Under its belly a toy has a rotating socket that turns the drum of its gift box. The child lifts the toy off the box and may put it back, so the joint has to engage blind. Heights are in mm above the floor.

- Spindle, on the box: a tube 10 outside and 6 inside, its top at 17, with three even slots 2.5 wide and 4.5 deep.
- Drive shaft, above: a 5 mm square end, 2.9 long, pointing down from a shoulder at 22.2, with a pilot for a 2.2 × 6.5 tapping screw (head 4.2 across, 1.8 high).
- A fixed bush ends at 22.4.
- The socket turns in a 15 mm hole and may not stand out below 12.4.
- Torque 0.2 N m at 17 rpm, and up to 1 N m when the drive's clutch slips.
- 300,000 a year.

I make it a cup that drops over the spindle. Three ribs inside it, 1.8 wide, fall into the 2.5 slots, so it needs no exact angle. If they land between slots, the first part of a turn lets them drop in.

The cup is 14 outside, with 0.5 of room in its hole, and 10.8 inside its mouth. It starts at 12.6 and is 5.2 deep, which leaves 0.8 above the spindle. The ribs begin 1 mm inside the mouth, so the tube is centred before they meet it. With a plain mouth, a spindle more than 0.4 off centre would stop on the flat rim, and that is too little for a child who can't see it. So the mouth has a chamfer of 0.8 at 45°, which opens it to 12.4. It takes a spindle 1.2 off centre, keeps 0.6 of rim and still centres the tube before the ribs; the box has to place the toy within that 1.2. At 1 N m each takes about 81 N on 6 mm², or 13 MPa.

The screw's head reaches into the spindle's 6 mm bore. Above it a 4.4 floor holds the 5.1 square socket. Its lead-in leaves 2.5 of the 2.9 to bear. That is the hardest place, near 48 MPa when the clutch slips (3 × 1000 / (2.5 × 5²)), and acetal, which yields at about 65, bears it for short moments. Its top face keeps 0.2 from the bush and slides well if it touches.

The part in FreeCAD (millimetres):

```python
"""Drum dog. A cup with three drive ribs, which the box's drum enters from below."""

import math
import FreeCAD as App
import Part
from FreeCAD import Vector

DRAFT, CONE = 0.6, 1  # on flat walls, on round ones
SMALL_CLEAR = 2.5
DOG_D = 14
DOG_LEAD = 0.8  # the chamfer in the cup's mouth, which guides the spindle in; it ends below the ribs
DOG_SQ = 5
DOG_Z = (12.6, 22.2)


def rect(u0, u1, v0, v1, z):
    corners = [Vector(u0, v0, z), Vector(u1, v0, z), Vector(u1, v1, z), Vector(u0, v1, z)]
    return Part.makePolygon(corners + corners[:1])


def taper(u0, u1, v0, v1, z0, z1, draft=DRAFT):
    """A rectangular block with draft: the section is true at z0, and narrows toward z1."""
    inset = abs(z1 - z0) * math.tan(math.radians(draft))
    far = rect(u0 + inset, u1 - inset, v0 + inset, v1 - inset, z1)
    return Part.makeLoft([rect(u0, u1, v0, v1, z0), far], True, True)


def hub(d, z0, z1, draft=0.0):
    """A round post or hole from z0 to z1; with draft, d holds at z0."""
    base, way, length = Vector(0, 0, z0), Vector(0, 0, z1 - z0), abs(z1 - z0)
    if not draft:
        return Part.makeCylinder(d / 2, length, base, way)
    cone = Part.makeCone(d / 2, d / 2 - length * math.tan(math.radians(draft)), length, base, way)
    cone.rotate(Vector(0, 0, 0), Vector(0, 0, 1), 60)  # keeps the seam clear of the ribs
    return cone


def square_bore(width, z0, z1):
    """A square hole that is entered at z0, its upper end, through a short lead-in."""
    half = width / 2
    bore = Part.makeBox(width, width, z0 - z1, Vector(-half, -half, z1))
    wide = half + 0.4
    return [bore, taper(-wide, wide, -wide, wide, z0, z0 - 0.4, 45)]


z0, z1 = DOG_Z
dog = hub(DOG_D, z1, z0, CONE)
dog = dog.cut(hub(DOG_D - 3.2, z0, z1 - 4.4, CONE))
dog = dog.cut(hub(DOG_D - 3.2 + 2 * DOG_LEAD, z0, z0 + DOG_LEAD + 0.1, 45))

rib = taper(3.2, 6, -0.9, 0.9, z1 - 4.4, z0 + 1)
ribs = [rib.rotated(Vector(0, 0, 0), Vector(0, 0, 1), a) for a in (0, 120, 240)]
dog = dog.fuse(ribs).removeSplitter()

for tool in [*square_bore(DOG_SQ + 0.1, z1, z1 - 2.9), hub(SMALL_CLEAR, z0, z1)]:
    dog = dog.cut(tool)

result = dog.removeSplitter()
Part.show(result)
```
